Stacked 105 mm high, this sheet forms the stator core of a servo motor that runs at 200 Hz without a fan, so its iron loss must stay low. About the shaft axis, it is held by shrinking the housing onto it, with a seat of 169.75 mm, 0.25 mm under the stack's 170 mm, leaves a running gap of 0.7 mm round an eight-pole rotor of 98.6 mm, and carries twelve coils, the first at 15°, each of 80 turns of 1.18 mm wire laid by a needle that needs a 3.5 mm way in from the bore. Moulded end caps locate by 3 mm pegs on an 80 mm radius, at 15° and every 90° from there at the rear, and at 75° and every 90° from there at the front, where the same cap is turned over; a jig must clock the stack from its rim, and 4,000 stacks are built a year.

Loss from eddy currents grows with the square of sheet thickness, so at 200 Hz the choice is M270-35A, 0.35 mm thick. That makes 300 sheets a stack and 1.2 million a year: work for a progressive die, with strip already coated in bonding varnish.

- **Teeth:** twelve, 15 mm wide with parallel sides, so the flux density stays even along them and a coil sits square.
- **Yoke:** 8.9 mm at the slot's deepest point. Each tooth's flux splits two ways, so half a tooth, 7.5 mm, is the least it needs.
- **Slot:** the mouth is 3.5 mm for the needle, between shoes 1.5 mm thick at the tip. Corners have 0.8 mm radius.
- **Holes and notches:** a 3 mm peg hole and a 3 mm rim notch lie behind every tooth, so a sheet fits in any of twelve positions.

The model, in CadQuery:

```python
"""Stator lamination."""

from math import cos, radians, sin, sqrt
import cadquery as cq

TEETH, FIRST_TOOTH = 12, 15
STATOR_SHEET = 0.35
STATOR_D, STATOR_BORE = 170, 100
TOOTH_W, SHOE_BACK, SHOE_TIP, SLOT_BOTTOM, SLOT_MOUTH, SLOT_R = 15, 53.5, 1.5, 73.5, 3.5, 0.8
PEG_R = 80
PEG_D = 3
KEY_NOTCH_D = 3
TOOTH_PITCH = 360 / TEETH


def mirrored(points):
    """Both halves of an outline that is symmetric about x."""
    return points + [(x, -y) for x, y in reversed(points) if y]


def slot_point(x, y):
    """A point beside the tooth on the x axis, turned so that its slot lies on the x axis."""
    a = radians(TOOTH_PITCH / 2)
    return x * cos(a) + y * sin(a), x * sin(a) - y * cos(a)


SHOE_CORNER = (sqrt((STATOR_BORE / 2 + SHOE_TIP) ** 2 - SLOT_MOUTH**2 / 4), SLOT_MOUTH / 2)
SLOT_CORNERS = [slot_point(SHOE_BACK, TOOTH_W / 2), slot_point(SLOT_BOTTOM, TOOTH_W / 2), (SLOT_BOTTOM / cos(radians(TOOTH_PITCH / 2)), 0)]
SLOT = mirrored([(STATOR_BORE / 2 - 2, SLOT_MOUTH / 2), SHOE_CORNER, *SLOT_CORNERS])

# One slot on the x axis, rounded at every corner beyond the shoe tips
slot = (
    cq.Workplane("XY")
    .polyline(SLOT)
    .close()
    .extrude(STATOR_SHEET)
    .edges("|Z")
    .edges(cq.selectors.BoxSelector((STATOR_BORE / 2 + SHOE_TIP + 0.5, -STATOR_D, -1), (STATOR_D, STATOR_D, 1)))
    .fillet(SLOT_R)
    .val()
)

lamination = (
    cq.Workplane("XY")
    .circle(STATOR_D / 2)
    .circle(STATOR_BORE / 2)
    .extrude(STATOR_SHEET)
    .polarArray(0, FIRST_TOOTH - TOOTH_PITCH / 2, 360, TEETH)
    .cutEach(lambda loc: slot.moved(loc))
    .polarArray(PEG_R, FIRST_TOOTH, 360, TEETH)
    .circle(PEG_D / 2)
    .cutBlind(STATOR_SHEET)
    .polarArray(STATOR_D / 2, FIRST_TOOTH, 360, TEETH)
    .circle(KEY_NOTCH_D / 2)
    .cutBlind(STATOR_SHEET)
)

result = lamination
```
